Please design the piece that keeps a shock absorber's upper eye in its place along its pin, on the outer side.

Measured from the module's middle, the eye's steel sleeve ends at 61 mm and the frame's side plate begins at 77.8 mm. The piece fills that gap with a little play, since nothing may clamp the plates or the sleeve. The pin is 17.95 mm in diameter. The sleeve is 26 mm outside; the eye round it is 36 mm outside, sits in rubber, and its metal ends 5 mm short of the sleeve's end.

When the frame rocks, the plate above comes within 24 mm of the pin's axis. Only light side pushes from the rubber reach the piece. The module is over its mass target, so keep it light. It works in dust and mop water. 400 a year.

The gap is 77.8 − 61 = 16.8 mm, so a ring 16.5 mm long fills it and keeps 0.3 mm of play. With an 18.5 mm bore it slides freely over the 17.95 mm pin during assembly.

The outside is 40 mm. That is more than the eye's 36 mm, so if the rubber gives way the eye meets a full face and can't pass over the ring. It also stays inside the 24 mm that the plate above leaves.

With only light pushes to carry, aluminium is enough: the ring weighs about 44 g in 6061, against nearly 130 g in steel. It is turned from bar with 0.5 mm chamfers and anodised against the damp.

CAD program (CadQuery, mm):

```python
"""Short spacer. The pin's axis is z; z = 0 is the side plate's inner face, and +z points to the eye, toward the module's middle."""

import cadquery as cq

EDGE = 0.5  # lead-in chamfer
END_PLAY = 0.3  # of the ring between the eye's sleeve and the side plate
SIDE_Y = 77.8
SHOCK_PIN_D = 18
SPACER_D = 40
SHOCK_Y = 42
SLEEVE_W = 38

SPACER_BORE = SHOCK_PIN_D + 0.5

result = (
    cq.Workplane("XY")
    .circle(SPACER_D / 2)
    .circle(SPACER_BORE / 2)
    .extrude(SIDE_Y - SHOCK_Y - SLEEVE_W / 2 - END_PLAY)
    .edges("%CIRCLE")
    .chamfer(EDGE)
)
```
